- Middle gear of a two-stage toy car drive, fixed on a plain steel wire of 1.974 to 2.000 mm. The wire turns in two plates 10 mm apart and has no shoulders, so this gear must also keep it in place.
- Distances are from the motor-side plate's inner face.
- Input: 16 teeth, shift +0.3, at 15.55 mm centres, teeth from 1.8 to 5.3 mm. Step down 2.88:1.
- Output: 45 teeth, shift -0.3, at 14.3 mm centres, disc from 5.5 to 7.0 mm, drifting 0.6 mm toward the datum and 0.3 mm away. Step down 3.75:1.
- Both meshes are module 0.5, 20 degrees.
- A screw head, 4 mm across and 1.6 mm high, stands on the datum plate 7 mm from the shaft axis.
- Torque 1.0 mN·m at stall; dry, up to 60 °C.
- 10,000 a year; a child pushes the wire in.

The ratios give 46 and 12 teeth. I mould both in one acetal piece, so they can't slip against each other. Twelve teeth would be undercut without a shift of at least 0.298, so the pinion gets +0.3 and the large wheel -0.3.

The hubs span 9.1 mm and so locate the wire between the plates. That leaves 0.3 mm of play at the other plate and 0.6 mm at the motor's, where the gate may leave a stub.

The large disc is 1.5 mm thick and lies from 2.5 to 4.0 mm. Its web is recessed 0.4 mm on the motor side, which keeps it about 0.7 mm off the screw head at full drift. The pinion is 4.5 mm long, enough to cover the output gear wherever both drift.

Most of the bore is a 2.1 mm guide. Only the last 1.5 mm grips, at 1.93 mm, so the wire can be pushed in by hand.

CAD program (FreeCAD, mm):

```python
"""Compound gear.

z = 0 is the large disc's motor-side face, 2.5 mm from the brief's datum, and z points away from the motor.
"Far" means the motor's side here, and "near" the other plate's.
"""

import math
import FreeCAD as App
import Part
from FreeCAD import Vector

GEAR_BORE = 1.93  # in acetal on drawn wire; still grips when the sun has warmed it
GUIDE_BORE = 2.1  # leads the shaft up to the land
LAND = 1.5
LEAD_IN = 0.3  # at the mouth of every press bore
END_PLAY = 0.3  # at the near hub
FAR_PLAY = 0.6  # at the far hub, where the gate leaves a vestige
DRAFT = 1
MODULE = 0.5
PRESSURE_ANGLE = 20
LARGE_TEETH = 46
SMALL_TEETH = 12
SHIFT = 0.3  # plus on the pinions, minus on the wheels
TOOTH_THINNING, ROOT_ROUND = 0.05, 0.12
GEAR_FACE = 1.5
LARGE_GEAR_Y = 2.5  # the large disc's far face, from the middle between the plates; clears the motor screw's head
GEAR_HUB_D = 4.5
GEAR_RIM, GEAR_RECESS, GEAR_FILLET = 1.5, 0.4, 0.3  # rim under the teeth, and the web's recess
SMALL_FACE = 4.5
PLATE_GAP = 10
PLATE_IN = PLATE_GAP / 2
THRUST = PLATE_IN - FAR_PLAY  # the far hub ends here, from the middle between the plates
HUB_SPAN = PLATE_GAP - END_PLAY - FAR_PLAY  # the plates locate the gear by its hubs
COMPOUND_HUB = THRUST - LARGE_GEAR_Y


def polar(radius, degrees):
    return Vector(radius * math.cos(math.radians(degrees)), radius * math.sin(math.radians(degrees)), 0)


def turned(points):
    """A solid of revolution about z, from the (radius, z) corners of its half section."""
    corners = [Vector(r, 0, z) for r, z in points]
    profile = Part.Face(Part.makePolygon(corners + corners[:1]))
    return profile.revolve(Vector(0, 0, 0), Vector(0, 0, 1), 360)


def root_radius(teeth, shift):
    return MODULE * (teeth / 2 + shift - 1.25)


def tip_radius(teeth, shift):
    return MODULE * (teeth / 2 + shift + 1)


def gear_outline(teeth, shift):
    """Involute spur teeth, the first one on +x."""
    angle = math.radians(PRESSURE_ANGLE)
    pitch, root, tip = MODULE * teeth / 2, root_radius(teeth, shift), tip_radius(teeth, shift)
    base = pitch * math.cos(angle)
    thickness = MODULE * (math.pi / 2 + 2 * shift * math.tan(angle)) - TOOTH_THINNING
    start = max(base, root + ROOT_ROUND)

    def half_tooth(radius):
        roll = math.acos(min(base / radius, 1))
        return math.degrees(thickness / (2 * pitch) + math.tan(angle) - angle - math.tan(roll) + roll)

    radii = [start + (tip - start) * share for share in (0, 0.15, 0.4, 0.7, 1)]
    step, foot, land = 360 / teeth, half_tooth(start), half_tooth(tip)

    def flank(middle, side):
        """One side of a tooth, from the root up."""
        edges = []
        if base > root + ROOT_ROUND:
            edges.append(Part.LineSegment(polar(root + ROOT_ROUND, middle + side * foot), polar(start, middle + side * foot)).toShape())
        curve = Part.BSplineCurve()
        curve.interpolate([polar(r, middle + side * half_tooth(r)) for r in radii])
        edges.append(curve.toShape())
        return edges

    edges = []
    for middle in (step * k for k in range(teeth)):
        edges += flank(middle, -1)
        edges.append(Part.Arc(polar(tip, middle - land), polar(tip, middle), polar(tip, middle + land)).toShape())
        edges += flank(middle, 1)[::-1]
        edges.append(Part.Arc(polar(root + ROOT_ROUND, middle + foot), polar(root, middle + step / 2), polar(root + ROOT_ROUND, middle + step - foot)).toShape())
    return Part.Face(Part.Wire(edges))


def bore_cutter(diameter, mouth, depth):
    """A bore with its lead-in, from z = mouth over depth (negative: downward)."""
    r, way = diameter / 2, math.copysign(1, depth)
    return turned([(0, mouth), (r + LEAD_IN, mouth), (r, mouth + way * LEAD_IN), (r, mouth + depth), (0, mouth + depth)])


def hub_bore(diameter, mouth, depth, land):
    """A guide bore from z = mouth, which narrows to the press diameter for the last of its depth."""
    way = math.copysign(1, depth)
    guide = bore_cutter(GUIDE_BORE, mouth, depth - way * (land + LEAD_IN))
    end, r = mouth + depth, diameter / 2
    step = end - way * (land + LEAD_IN)
    press = turned([(0, step), (GUIDE_BORE / 2, step), (r, end - way * land), (r, end), (0, end)])
    return guide.fuse(press).removeSplitter()


def gear_wheel(teeth, hub_d, far_hub):
    """A toothed disc with a recessed web, on a hub that reaches from plate to plate. z runs from the disc's far face to the near plate."""
    outline, rim_r = gear_outline(teeth, -SHIFT), root_radius(teeth, -SHIFT) - GEAR_RIM
    hub_r, near_end = hub_d / 2, HUB_SPAN - far_hub
    tip_r = hub_r - (far_hub + GEAR_RECESS) * math.tan(math.radians(DRAFT))
    wheel = outline.extrude(Vector(0, 0, GEAR_FACE))
    wheel = wheel.cut(Part.makeCylinder(rim_r, GEAR_RECESS))
    hub = turned([(0, -far_hub), (tip_r, -far_hub), (hub_r, GEAR_RECESS), (hub_r, near_end), (0, near_end)])
    wheel = wheel.fuse(hub).removeSplitter()
    web_edges = [e for e in wheel.Edges if abs(e.CenterOfMass.z - GEAR_RECESS) < 0.01]
    return wheel.makeFillet(GEAR_FILLET, web_edges)


large, small = gear_wheel(LARGE_TEETH, GEAR_HUB_D, COMPOUND_HUB), gear_outline(SMALL_TEETH, SHIFT)
pinion = small.translated(Vector(0, 0, GEAR_FACE)).extrude(Vector(0, 0, SMALL_FACE))
gear = large.fuse(pinion).removeSplitter()
gear = gear.cut(hub_bore(GEAR_BORE, HUB_SPAN - COMPOUND_HUB, -HUB_SPAN, LAND))

result = gear.removeSplitter()
Part.show(result)
```
